- Passes a gearmotor's torque to a parallel spindle, both ways: 0.17 N m peak, 80 rpm.
- Eight per tool, 8,000 a year.
- Datum: upper face of the lower bush's flange, on the pinion's axis.
- Two bronze bushes with 4.00 mm bores: one from −4 to 0, the other from 5 to 9 mm.
- Mating gear: module 0.4, 20 teeth, 20° pressure angle, axis 8 mm away, teeth from 0.6 to 4.6 mm. The ratio is 1:1.
- The motor's shaft comes from above: 2.5 mm, flatted to 2 mm. It ends at 2 mm, and its flat runs up to 10.5 mm. The motor's nose starts at 11 mm.
- The motor must lift out without tools on the pinion, and its gearbox must not carry the tooth load.
- Greased, enclosed.

The mating gear and the 1:1 ratio fix module 0.4 and 20 teeth. The teeth see 170 / 4 = 43 N at a contact pressure near 780 MPa, so the part is hardened 42CrMo4.

Journals of 3.97 mm on both sides of the teeth run in the bushes and take about 23 N each. They and the 5.5 mm hubs lie below the 7 mm tooth root, so the hob runs clear over them. The teeth are 4.2 mm wide. With a 0.25 mm hub at each face the pinion fills 4.7 of the 5 mm between the flanges, which leaves 0.3 mm of end play.

The motor drives through a D bore with 0.05 mm of play: it turns the pinion, carries no side load and lifts out. The D is 8 mm long. Below it a 2.6 mm round relief shortens the length to be broached. The wall round the bore is about 0.7 mm. The journals are ground after hardening.

CAD program (CadQuery, mm):

```python
"""Pinion. Z = 0 is the lower face of the teeth, 0.4 mm above the brief's datum when the end play is shared evenly."""

import math
import cadquery as cq

MODULE, TEETH, BACKLASH = 0.4, 20, 0.03
JOURNAL_D = 3.97
PINION_FACE, PINION_BELOW, PINION_ABOVE, PINION_DRIVE, PINION_RELIEF = 4.2, 3.8, 5.1, 8, 2.6
PINION_HUB, PINION_HUB_D, PINION_EDGE = 0.25, 5.5, 0.2  # the hubs leave the pinion 0.3 of end play
MOTOR_SHAFT_D = 2.5
MOTOR_SHAFT_FLAT = 2
PINION_PLAY = 0.05  # the shaft floats in the pinion's D bore and lifts out of it; its flat bears 80 MPa at the peak torque
PINION_BORE, PINION_FLAT = MOTOR_SHAFT_D + PINION_PLAY, MOTOR_SHAFT_FLAT + PINION_PLAY
LEAD_IN = 0.3


def turned(*profile):
    """A solid of revolution about Z from diameters and heights."""
    points = [(d / 2, z) for d, z in profile]
    return cq.Workplane("XZ").polyline(points).close().revolve(360, (0, 0, 0), (0, 1, 0))


def gear_outline():
    """Involute teeth, 20 degrees."""
    pitch_r = MODULE * TEETH / 2
    base, root, tip = pitch_r * math.cos(math.radians(20)), pitch_r - 1.25 * MODULE, pitch_r + MODULE

    def involute(r):
        angle = math.acos(min(base / r, 1))
        return math.tan(angle) - angle

    def flank(r, tooth, side):
        angle = 2 * math.pi * tooth / TEETH + side * ((math.pi * MODULE / 2 - BACKLASH) / (2 * pitch_r) + involute(pitch_r) - involute(r))
        return r * math.cos(angle), r * math.sin(angle)

    outline = cq.Workplane("XY").moveTo(*flank(root, 0, -1))
    for tooth in range(TEETH):
        outline = (
            outline.lineTo(*flank(base, tooth, -1))
            .threePointArc(flank(pitch_r, tooth, -1), flank(tip, tooth, -1))
            .threePointArc(flank(tip, tooth, 0), flank(tip, tooth, 1))
            .threePointArc(flank(pitch_r, tooth, 1), flank(base, tooth, 1))
            .lineTo(*flank(root, tooth, 1))
            .threePointArc(flank(root, tooth + 0.5, 0), flank(root, tooth + 1, -1))
        )
    return outline.close()


top = PINION_FACE + PINION_ABOVE
journal = (
    cq.Workplane("XY", origin=(0, 0, -PINION_BELOW))
    .circle(JOURNAL_D / 2)
    .extrude(PINION_BELOW + top)
    .edges("%CIRCLE")
    .chamfer(PINION_EDGE)
)
hub = (
    cq.Workplane("XY", origin=(0, 0, -PINION_HUB))
    .circle(PINION_HUB_D / 2)
    .extrude(PINION_FACE + 2 * PINION_HUB)
)
teeth = gear_outline().extrude(PINION_FACE)

# D bore for the motor's flatted shaft
flat_x = PINION_FLAT - PINION_BORE / 2
flat_y = math.sqrt((PINION_BORE / 2) ** 2 - flat_x**2)
bore = (
    cq.Workplane("XY")
    .moveTo(flat_x, -flat_y)
    .threePointArc((-PINION_BORE / 2, 0), (flat_x, flat_y))
    .close()
    .extrude(top)
)
lead_in = turned((0, top), (PINION_BORE + 2 * LEAD_IN, top), (0, top - PINION_BORE / 2 - LEAD_IN))
relief = turned((0, -PINION_BELOW), (PINION_RELIEF, -PINION_BELOW), (PINION_RELIEF, top - PINION_DRIVE), (0, top - PINION_DRIVE + 0.4))

result = journal.union(hub).union(teeth).cut(bore).cut(lead_in).cut(relief)
```
